Fingers work this latch, which draws an outdoor box's lid down on its sponge seal and must stay shut by itself. Take the axis of its 3 mm rivet as zero, X outward and Y toward the front: when shut it hooks behind a fixed round edge of 0.95 mm radius centred at (0.3, −24.4), lies against a 3 mm cross pin at (2.3, −11), and rests on a stop about 3.2 mm inward of the rivet. Two links hold the rivet, with 25.2 mm between them. The seal pulls with 50 N at rest; allow 100 N as the latch goes over centre. We need 60,000 a year.

The hook must hold 100 N on a line that runs almost through the rivet, while the body has to pass outside the cross pin. That puts the spine about 5 mm off the line of pull and bends it. With a 3 mm spine, 24.6 mm wide, 100 N x 5 mm gives about 14 MPa in bending, and a stress near 20 MPa where the spine thins and turns toward the rivet, well within glass-filled nylon.

The seat is a half-round of 1 mm radius, closed on both sides so the latch can't slip off the edge, and a ramp leads the edge into it. Beneath it the heel is 3 mm thick. Round the rivet an eye of 3.2 mm radius meets the stop, and the bore of 3.2 mm turns freely. The tip runs 8 mm past the rivet for a finger to lift.

The latch is moulded with the parting in the middle of its width, so both halves draw off without slides. Its corners are rounded to 3.5 mm.

The model, in CadQuery:

```python
"""Latch. About its rivet: X outward, Y toward the lid's front, Z along the rivet.

BEAD, LINK_PIN and LINK_RIVET are measured on the box instead: outward from its middle, and forward from where the lid meets it.
"""

from math import dist, radians, tan
import cadquery as cq

RIB_DRAFT = 0.5
PIN = 3
PIN_PLAY = 0.2
LATCH_W = 24.6
LATCH_T = 3
BEAD, BEAD_R = (81.5, -4.5), 1  # the hook turns on this bead; BEAD_R is the radius of its seat
LINK_PIN = (83.5, 8.5)
LINK_RIVET = (81.2, 19.5)
LINK_R = 3.2
LINK_L = dist(LINK_PIN, LINK_RIVET)
HOOK_L = dist(BEAD, LINK_PIN) + LINK_L  # latched, the lid stands 0.6 off the box's rim, the pins' play included


def rounded(points, fillets):
    """A polygon with some of its corners rounded."""
    sketch = cq.Sketch().polygon(points + points[:1])
    for (x, y), r in fillets:
        sketch = sketch.reset().vertices(cq.selectors.NearestToPointSelector((x, y, 0))).fillet(r)
    return sketch.reset()


def pull(sketch):
    """Extrudes half the latch's width with draft: it narrows as it goes."""
    return cq.Workplane("XY").placeSketch(sketch).extrude(LATCH_W / 2, taper=RIB_DRAFT)


pin = cq.Vector(*LINK_PIN) - cq.Vector(*LINK_RIVET)
seat = (cq.Vector(*BEAD) - cq.Vector(*LINK_RIVET)).normalized() * HOOK_L
spine, tip = pin.x + PIN / 2, 8  # the spine lies on the pin when latched
out, heel, tooth = spine + LATCH_T, seat.y - BEAD_R - LATCH_T, seat.x - 2.8

# a ramp leads the bead into a seat that is closed on both sides
ramp_end = seat.y + 5 * (out - seat.x - BEAD_R) / (spine - seat.x - BEAD_R)  # where the ramp's line meets the outside
hook = rounded(
    [(tooth, heel), (spine, heel), (out, seat.y + 4), (out, ramp_end), (seat.x + BEAD_R, seat.y), (tooth, seat.y)],
    [((spine, heel), 3.5), ((tooth, heel), 2.5), ((out, seat.y + 4), 8)],
).push([(seat.x, seat.y)]).circle(BEAD_R, mode="s").reset()

# the arm runs on down into the hook, along the line of its inner side
arm_foot = spine + 8 * (spine + 0.5) / (tip - 0.6 - pin.y - 2)
arm = rounded(
    [(arm_foot, pin.y - 6), (out, pin.y - 6), (out, pin.y + 2), (1.5, tip), (-0.5, tip - 0.6)],
    [((out, pin.y + 2), 12)],
)

# the spine's flat, its ends buried in the hook and the arm
flat = rounded(
    [(spine, seat.y + 3.5), (spine + 2.2, seat.y + 3.5), (spine + 2.2, pin.y + 3), (spine, pin.y + 3)],
    [],
)

pin_r = (PIN + PIN_PLAY) / 2
pin_hole = cq.Solid.makeCone(pin_r, pin_r + LATCH_W / 2 * tan(radians(RIB_DRAFT)), LATCH_W / 2)

latch = (
    pull(hook)
    .union(pull(arm))
    .union(pull(flat))
    .union(pull(cq.Sketch().circle(LINK_R)))
    .cut(cq.Workplane(obj=pin_hole))
)
latch = latch.union(latch.mirror("XY"))

# rounded corners
corners = (
    cq.Workplane("XY")
    .box(20, tip - heel + 0.2, LATCH_W + 0.2)
    .edges("|X")
    .fillet(3.5)
    .translate((0, (heel + tip) / 2, 0))
)

result = latch.intersect(corners)
```
